- Hangs a spray nozzle's swivel under a drone's motor pod and brings the liquid to it.
- Datum: the pod's flat underside on the motor's axis; x outboard along the arm.
- Pod: the flat is 11 mm wide between its rounded edges, with M3 threads at x = ±19 for button-head screws 8 mm long, whose heads are 1.65 mm high.
- Swivel: M8 stud, 8 mm long, pointing up on the axis, with a 4 mm bore.
- Hose fitting: M5 thread, 4.5 mm long, from the hub's side. Its body is 10 mm across and 19 mm long.
- Pressure: 3.5 bar in use, 5 bar at most. Swivel and hose fitting go in with thread sealant.
- The swivel slips at 1 N m. Its ball lies 31.5 mm below the pod and the nozzle's tip 182 mm further down, so a knock on the tip passes on 1.2 N m at the pod, and more once the ball meets its stop, 30° from plumb.
- Spray chemicals inside and out.
- 1,200 a year.

Two threads at right angles must meet inside a tight body, and that body must bolt to a flat. I mill it from 6061 bar in two set-ups, tap the side port in a jig and anodise it clear.

A plate 66 x 38 mm and 2.5 mm thick lies against the pod and takes the two M3 screws. Below it is an 18 mm square boss, 20 mm high. The M8 thread comes up from underneath, 10 mm deep for the 8 mm stud, and its core hole runs on above it. The M5 port enters that core hole from the hub's side, so the liquid turns the corner with no further drilling.

The port sits 9.5 mm below the pod. The hose fitting's 10 mm body then clears the underside of the plate by 2 mm. It runs right under the inboard screw, whose button head leaves 0.35 mm of that. A cap head, 3 mm high, would foul it, and the screw goes in before the fitting. With 18 mm of boss round an 8 mm thread, 5 bar and 1.2 N m are light loads.

Past the swivel's stop the plate is the weak spot. Knocked across the arm, it rocks on the edge of the flat, 5.5 mm from the screws. At 5 N m, or 24 N on the nozzle's tip, each screw pulls 455 N, 10 mm from the boss. Over some 25 mm of the plate's width that makes 175 MPa, against a yield of 276 MPa for 6061-T6. So the plate starts to bend at about 7.9 N m, or 38 N on the tip, and a careless hand pushes harder than that. A head whose plate no longer lies flat on the pod must be changed.

The model, in CadQuery:

```python
"""Stalk head."""

import math
import cadquery as cq

CLEAR = {3: 3.4, 4: 4.5, 5: 5.5, 6: 6.6}
PITCH = {3: 0.5, 4: 0.7, 5: 0.8, 6: 1, 8: 1.25}
HEAD_SIZE, HEAD_SCREW_X, HEAD_BOSS, HEAD_BOSS_H, HEAD_TAP, PORT_DROP = (66, 38, 2.5), 19, 18, 20, 10, 9.5
SWIVEL_THREAD = 8


def tan(degrees):
    return math.tan(math.radians(degrees))


def turned(profile):
    """A solid of revolution about z from (radius, z) corners."""
    return cq.Workplane("XZ").polyline(profile).close().revolve(360, (0, 0, 0), (0, 1, 0))


def tapped(size, depth):
    """A blind thread down from z = 0 over its deeper core hole."""
    core, floor = size - PITCH[size], depth + 3 * PITCH[size]
    return turned([(0, 0), (size / 2, 0), (size / 2, -depth), (core / 2, -depth), (core / 2, -floor), (0, -floor - core / 2 / tan(59))])


HEAD_SCREWS = [(-HEAD_SCREW_X, 0), (HEAD_SCREW_X, 0)]
HEAD_BOSS_END = -HEAD_SIZE[2] - HEAD_BOSS_H

plate = cq.Workplane("XY").rect(*HEAD_SIZE[:2]).extrude(-HEAD_SIZE[2]).edges("|Z").fillet(6)
boss = cq.Workplane("XY").rect(HEAD_BOSS, HEAD_BOSS).extrude(HEAD_BOSS_END).edges("|Z").fillet(4)
thread = tapped(SWIVEL_THREAD, HEAD_TAP).rotate((0, 0, 0), (1, 0, 0), 180).translate((0, 0, HEAD_BOSS_END))
port = cq.Workplane("YZ", origin=(0, 0, -PORT_DROP)).circle(2.5).extrude(-HEAD_BOSS / 2)  # M5 port for a push-fit union

head = (
    plate.union(boss)
    .cut(thread)
    .cut(port)
    .faces(">Z")
    .workplane(origin=(0, 0, 0))
    .pushPoints(HEAD_SCREWS)
    .hole(CLEAR[3])
)

result = head
```
